A copper path is needed inside a transformer tank, from a coil's lead up to a bushing's stem. The datum is the stem's axis at the underside of its contact block; x right, y to the rear, z up.

- Current 361 A; 9 kA for 2 s in a fault.
- Top: the block's 30 × 30 mm underside at z = 0. The M16 stem passes down through the joint, and disc springs 31.5 mm across press it from below with 15.6 kN.
- Bottom: a lead 30 mm wide, whose rear face is at y = 53, bolted by one M10 at x = 72.5, z = -136. It may be 4 mm off in height and 1 mm sideways.
- Between z = -11 and -35 the piece is braced by cleats, cut to suit it. There it must run straight down at x = 0.
- Nearby bolt heads, on the bar that joins the coils' neutral ends, reach back to y = 40.
- Oil at up to 102 °C.
- One in each transformer, 1,000 a year.

Copper 30 × 5 mm gives 361 / 150 = 2.4 A/mm² and matches the lead's width. The sideways step of 72.5 mm is cut into the flat blank by laser, so only one bend is left, at the top, with a 5 mm inside radius.

From the stem the bar runs to the rear and turns down with its front face at y = 53, flat on the lead and 13 mm clear of the bolt heads on the neutral ends' bar. The bend ends at z = -10, so the cleats grip a straight length. Below z = -55 the bar slants across to x = 72.5 and drops to the bolt.

The top ends in a palm 38 mm square, wider than the bar, so that the 31.5 mm springs bear fully. Its 17 mm hole passes the M16 stem.

The lower hole is an upright slot, 19 × 13 mm. Round an M10 bolt it allows 4.5 mm up or down and 1.5 mm sideways, which covers the lead's errors. The copper stays bare, as both bolted contacts lie under oil.

CAD program (CadQuery, mm):

```python
"""Phase bar c."""

import cadquery as cq

PHASES = (-1, 0, 1)  # A, B, C from the left
DOWN = (0, 0, -1)
RIM_Z = 720
STOP = 6  # square bar that limits the gasket's squeeze
CEILING_Z = RIM_Z + STOP
LV_PITCH = 125
LV_Y = 140
LV_POLES = "nabc"  # from the left
LV_AT = [((i - 1.5) * LV_PITCH, LV_Y) for i in range(len(LV_POLES))]
LV_LOWER_H = 28
CUSHION_T = 2
LV_BLOCK_H = 15
LV_UNDER_Z = CEILING_Z - CUSHION_T - LV_LOWER_H
LV_SEAT_Z = LV_UNDER_Z - LV_BLOCK_H  # where the bars meet the stems
LIMB_PITCH = 260
BAR_W = 30
BAR_T = 5
BAR_END = 15
PHASE_Y = 188
PHASE_Z = 545
PALM_HOLE = 17  # lug M16
PALM_W, PALM_R = 38, 6
BAR_SLOT = (19, 13)  # upright, in the foot of each riser: it takes up what coils and tank are off
RISER_KNEE = -25
PHASE_RISERS = [(k * LIMB_PITCH - x, PHASE_Y + BAR_T, PHASE_Z) for k, (x, _) in zip(PHASES, LV_AT[1:])]


def outline(points):
    """A closed sketch through the points; a third number rounds that corner."""
    corners = [point[:2] for point in points]
    sketch = cq.Sketch().polygon(corners + corners[:1])
    for u, v, *radius in points:
        if radius:
            sketch.vertices(cq.selectors.NearestToPointSelector((u, v, 0))).fillet(radius[0]).reset()
    return sketch


def band(path, width, radius):
    """The sketch of a strip along a centre line, with that inside radius at each bend."""
    points = [cq.Vector(*point) for point in path]
    ways = [(b - a).normalized() for a, b in zip(points, points[1:])]
    edges = {1: [], -1: []}
    for point, before, after in zip(points, [ways[0], *ways], [*ways, ways[-1]]):
        across = (before + after).cross(cq.Vector(*DOWN)) * (width / 2 / (1 + before.dot(after)))
        turn = before.cross(after).z
        for side, edge in edges.items():
            corner = point + across * side
            edge.append((corner.x, corner.y, radius + width * (turn * side < 0)) if abs(turn) > 1e-6 else (corner.x, corner.y))
    return outline(edges[-1] + edges[1][::-1])


def riser(shift, face_y, bolt_z):
    """From a bolt, shift to the side, up to a palm on an LV stem. The origin is on the stem, on top of the palm."""
    y, low = face_y - LV_Y + BAR_T / 2, bolt_z - LV_SEAT_Z
    arm_path = [(-BAR_END, -BAR_T / 2), (y, -BAR_T / 2), (y, RISER_KNEE)]
    leg_path = [(shift, low - BAR_END), (shift, low + 40), (0, RISER_KNEE - 30), (0, RISER_KNEE)]

    arm = cq.Workplane("YZ").placeSketch(band(arm_path, BAR_T, BAR_T)).extrude(BAR_W / 2, both=True)
    leg = (
        cq.Workplane("XZ", origin=(0, y, 0))
        .placeSketch(band(leg_path, BAR_W, BAR_T))
        .extrude(BAR_T / 2, both=True)
    )
    palm = cq.Workplane("XY").rect(PALM_W, PALM_W).extrude(-BAR_T).edges("|Z").fillet(PALM_R)
    hole = cq.Workplane("XY").circle(PALM_HOLE / 2).extrude(-2 * BAR_T, both=True)
    slot = (
        cq.Workplane("XZ", origin=(0, y, 0))
        .center(shift, low)
        .slot2D(*BAR_SLOT, angle=90)
        .extrude(BAR_T, both=True)
    )
    return arm.union(leg).union(palm).cut(hole).cut(slot)


result = riser(*PHASE_RISERS[2])
```
